This hood covers drive, ballast and electronics at the front of a driverless truck. Distances run forwards from the bulkhead at its open rear, heights from the ground, in mm.

- Ballast: ±428 wide, 515 high, to 673 forwards, front corners of radius 46. Nose weight: ±214 wide, 736 high, to 665. Motor leads rise to 845 near the centreline.
- The bumper's top is at 200. Inside the hood its backing rises to 235, and the backing's screw heads, 220 high, reach ±448 to the sides and 690 forwards.
- Scanner window in the front: 168 × 100 clear, centred 432 high, with M5 screws 182 × 116 apart.
- Stop button on the roof's centreline, 335 forwards, for a 22 mm thread.
- Three lamps, 200 × 90, 235 apart, seen from the front and from above.
- On both flanks a grille, 562 high, with M4 screws at 261 and 434.
- Four brackets, glued inside the flanks at the rear edge, 560 and 735 high, are screwed to the bulkhead. Two ribs glued under the roof, at 57 and 392, stiffen it.
- For service it is drawn 30 forwards, clear of the scanner that stands in its window, and then lifts off.
- 40 a year, with a low tooling budget.

A smooth shell of this size at 40 a year suits vacuum forming: one plug, no matched mould. The wall is to be 4 mm of ABS. Clamped 100 mm outside the plug, about 1.0 m² of sheet has to cover 3.0 m² of plug and rim, 730 mm deep, so it thins to a third on average: a 4 mm sheet would leave 1.3 mm. The sheet must therefore start at 12 mm. The corners at the foot come out thinnest, and are to be measured on the first hood. The openings are drilled, sawn or routed afterwards, so the plug stays plain.

Forming decides the shape. Front and sides lean in by 2.6° to come off the plug. Upright corners have a 55 mm radius, which limits the sheet's thinning there and clears the ballast's corners. Roof and front meet in a 175 mm radius. The three lamp openings lie in that curve, where they show from the front and from above.

The skirt is 910 mm wide at 200 mm height, which leaves about 9 mm beside the ballast's top, but under 2 mm beside the bumper's screw heads. The roof rises at 3.4° to 931 mm at the rear.

Each flank has three overlapping air holes of 64 and 76 mm behind the grille. Along the foot of the front runs an 18 mm bulge.

The part in CadQuery (millimetres):

```python
"""Hood. x runs rearwards from the foot of its front, bulge aside, and the bulkhead is at x = 697; z is the height from the ground."""

import math
import cadquery as cq

SKIRT_Z, HALF, LEAN = 200, 455, 2.6  # the covers' lower edge, their half width there, and how far they lean in
HOOD_END, HOOD_T, CORNER = 695, 4, 55
BROW_Z, BROW_R, ROOF = 892, 175, 3.4  # where front and roof would meet, the radius between them, the roof's slope
LIP, LIP_Z, LIP_HALF, LIP_RAMP = 18, 226, 385, 35  # the bulge along the foot of the front
BAND_TILT = 42
LAMPS, LAMP_WINDOW, LAMP_R = (-235, 0, 235), (200, 90), 12  # the lamps' openings: places across, size and corner radius
WINDOW_Z = 432
WINDOW_CLEAR = (168, 100)
WINDOW_R = 8
WINDOW_PITCH = (182, 116)
VENT_X = 322
VENT_Z = 562
VENT_HOLES = [(56, 0, 76), (0, -25, 64), (0, 25, 64)]  # behind the grille
VENT_SCREWS = (-59, 114)
DOME_X = 362
PANEL_HOLE = 22.5
CLEAR = {3: 3.4, 4: 4.5, 5: 5.5, 6: 6.6, 8: 9, 10: 11, 12: 13.5, 16: 17.5, 20: 22}
AFT = (1, 0, 0)
NEAR = (0, -1, 0)
SIDES = (-1, 1)


def sin(angle):
    return math.sin(math.radians(angle))


def cos(angle):
    return math.cos(math.radians(angle))


def tan(angle):
    return math.tan(math.radians(angle))


def side_y(z):
    return HALF - (z - SKIRT_Z) * tan(LEAN)


def front_x(z):
    return (z - SKIRT_Z) * tan(LEAN)


def roof_z(x):
    return BROW_Z + (x - front_x(BROW_Z)) * tan(ROOF)


def mirrored(half):
    """An outline that is symmetric about its second axis, from its right half."""
    return [*half, *[(-u, v) for u, v in reversed(half)]]


def profile(points, corner, radius, inset):
    """An outline with one corner rounded, inset from its edges."""
    wire = cq.Workplane("XY").polyline(points).close()
    if inset:
        wire = wire.offset2D(-inset, "intersection")
    return (
        cq.Sketch()
        .face(wire.val())
        .vertices(cq.selectors.NearestToPointSelector((*corner, 0)))
        .fillet(radius - inset)
    )


def block(xs, ys, zs):
    return cq.Workplane("XY").box(xs[1] - xs[0], ys[1] - ys[0], zs[1] - zs[0], centered=False).translate((xs[0], ys[0], zs[0]))


_rise = BROW_R * tan((90 - LEAN - ROOF) / 2)
BROW = cq.Plane(
    origin=(front_x(BROW_Z) + _rise * cos(ROOF) + BROW_R * sin(ROOF), 0, BROW_Z + _rise * sin(ROOF) - BROW_R * cos(ROOF)),
    xDir=NEAR,
    normal=(-sin(BAND_TILT), 0, cos(BAND_TILT)),
)
FRONT = cq.Plane(origin=(front_x(WINDOW_Z), 0, WINDOW_Z), xDir=NEAR, normal=(-cos(LEAN), 0, sin(LEAN)))
FLANKS = [cq.Plane(origin=(VENT_X, s * side_y(VENT_Z), VENT_Z), xDir=AFT, normal=(0, s * cos(LEAN), sin(LEAN))) for s in SIDES]


def on_roof(x, y):
    return cq.Plane(origin=(x, y, roof_z(x)), xDir=(cos(ROOF), 0, sin(ROOF)), normal=(-sin(ROOF), 0, cos(ROOF)))


def hood_body(inset, over=0):
    """The hood as a solid, inset from its outside, and running over past its edges."""
    low, far = 100, 900
    lip_side = profile(
        [(front_x(low) - LIP, low), (90, low), (90, LIP_Z + (90 + LIP) * tan(LIP_RAMP)), (front_x(LIP_Z) - LIP, LIP_Z)],
        (-LIP, LIP_Z),
        20,
        inset,
    )
    axis_x = (LIP_HALF**2 + LIP**2) / 2 / LIP - LIP
    lip = (
        cq.Workplane("XZ")
        .placeSketch(lip_side)
        .revolve(360, (axis_x, 0, 0), (axis_x, 1, 0))
        .intersect(block((-50, 50), (-LIP_HALF - 10, LIP_HALF + 10), (0, 400)))
    )

    body_side = profile(
        [(front_x(low), low), (far, low), (far, roof_z(far)), (front_x(BROW_Z), BROW_Z)],
        (0, BROW_Z),
        BROW_R,
        inset,
    )
    across = (
        cq.Workplane("YZ", origin=(-50, 0, 0))
        .polyline(mirrored([(side_y(z) - inset / cos(LEAN), z) for z in (0, 1000)]))
        .close()
        .extrude(1000)
    )
    return (
        cq.Workplane("XZ")
        .placeSketch(body_side)
        .extrude(500, both=True)
        .intersect(across)
        .edges()
        .filter(lambda e: abs(e.Center().y) > 300 and e.Center().z > low + 10 and e.Center().x < far - 10)
        .fillet(CORNER - inset)
        .union(lip)
        .intersect(block((-100, HOOD_END + over), (-500, 500), (SKIRT_Z - over, 1000)))
    )


hood = hood_body(0).cut(hood_body(HOOD_T, 30))

window = cq.Sketch().rect(*WINDOW_CLEAR).vertices().fillet(WINDOW_R)
hood = hood.cut(cq.Workplane(FRONT).placeSketch(window).extrude(10, both=True))
hood = hood.cut(cq.Workplane(FRONT).rarray(*WINDOW_PITCH, 2, 2).circle(CLEAR[5] / 2).extrude(10, both=True))

for flank in FLANKS:
    for u, v, d in (*VENT_HOLES, *[(u, 0, CLEAR[4]) for u in VENT_SCREWS]):
        hood = hood.cut(cq.Workplane(flank).center(u, v).circle(d / 2).extrude(10, both=True))

lamps = cq.Sketch().push([(u, 0) for u in LAMPS]).rect(*LAMP_WINDOW).reset().vertices().fillet(LAMP_R)
hood = hood.cut(cq.Workplane(BROW).workplane(offset=BROW_R).placeSketch(lamps).extrude(20, both=True))

hood = hood.cut(cq.Workplane(on_roof(DOME_X, 0)).circle(PANEL_HOLE / 2).extrude(10, both=True))

result = hood
```
